- A rest on a trumpet's leadpipe for the right little finger, which steadies the instrument and sometimes lifts it.
- Sits on top of a thin brass pipe with a 0.5 mm wall. Datum: the rear end of a 13.5 mm sleeve on that pipe. Behind it the pipe tapers from 12.7 mm to 12.5 mm over 20 mm.
- The finger lies across the pipe, about 20 mm behind the datum, and is up to 15 mm thick. It must slip in and out easily.
- The part must stay behind the sleeve. The pipe must not be pierced.
- Load: 35 N upward. Sweat; bare skin, so low nickel release.
- Yearly need: 20,000.

A 35 N lift tries to open the hook and peel it off a 0.5 mm wall, so it needs a long foot and its thickest metal in the bend. Bent wire has one section throughout. I forge it in CW617N brass, where the section can vary.

The foot is 17.5 mm long and is hollowed to 12.7 mm diameter, so it lies along the pipe for soft-soldering. The bar then turns through 170° at 9.6 mm centre radius, which leaves about 16 mm for the finger, and runs on 7 mm to a rounded tip. It opens forward.

The sections are ovals, about 3 x 6 mm a third of the way round the bend and tapering to 2.1 x 4.4 mm, so the forging parts in one plane. With the finger in the bowl the stress is about 75 MPa. At the very tip it reaches about 130 MPa, close to yield. Silver plate covers the brass.

The model, in CadQuery:

```python
"""Finger hook. The origin is on the bar's centre line where the bend begins; x runs forward along the pipe and y up.
The datum, the sleeve's rear end, is at x = 19.5, so the foot ends 2 mm behind it."""

from math import cos, pi, radians, sin, sqrt
import cadquery as cq

TUBE_D = 12.7
SEAT = 0.5  # depth of the hollow for the pipe, where the foot is HOOK_T thick
HOOK_R = 9.6
HOOK_FOOT = 17.5
HOOK_T = 2.6
HOOK_TIP = 7
HOOK_BEND = 170
HOOK = [(0, 1.8, 4.8), (0.2, HOOK_T, 6.2), (0.5, 3, 6), (1, 2.1, 4.4)]


def oval_bar(path, sections, nose=3, count=36):
    """A bar along a flat centre line, whose oval sections blend into each other and close in rounded ends."""
    ovals = []
    for k in range(count):
        at = (1 - cos(pi * (k + 0.5) / count)) / 2
        low, high = next(pair for pair in zip(sections, sections[1:]) if at <= pair[1][0])
        blend = (1 - cos(pi * (at - low[0]) / (high[0] - low[0]))) / 2
        full = sqrt(1 - max(0, 1 - min(at, 1 - at) * path.Length() / nose) ** 2)
        thick, wide = [full * (a + (b - a) * blend) for a, b in zip(low[1:], high[1:])]
        plane = cq.Plane(origin=path.positionAt(at), xDir=(0, 0, 1), normal=path.tangentAt(at))
        ovals.append(cq.Workplane(plane).ellipse(wide / 2, thick / 2).val())
    return cq.Workplane(obj=cq.Solid.makeLoft(ovals))


def bend_point(angle):
    """The point on the hook's bend after a turn of angle degrees."""
    a = radians(angle)
    return (-HOOK_R * sin(a), HOOK_R * (1 - cos(a)))


def hook_forging():
    path = (
        cq.Workplane("XY")
        .moveTo(HOOK_FOOT, 0)
        .lineTo(0, 0)
        .threePointArc(bend_point(HOOK_BEND / 2), bend_point(HOOK_BEND))
        .polarLine(HOOK_TIP, 180 - HOOK_BEND)
        .wire()
        .val()
    )
    return oval_bar(path, HOOK, nose=4)


# the hollow in which the tube lies
hollow = (
    cq.Workplane("YZ", origin=(HOOK_FOOT / 2, SEAT - HOOK_T / 2 - TUBE_D / 2, 0))
    .circle(TUBE_D / 2)
    .extrude(20, both=True)
)

result = hook_forging().cut(hollow)
```
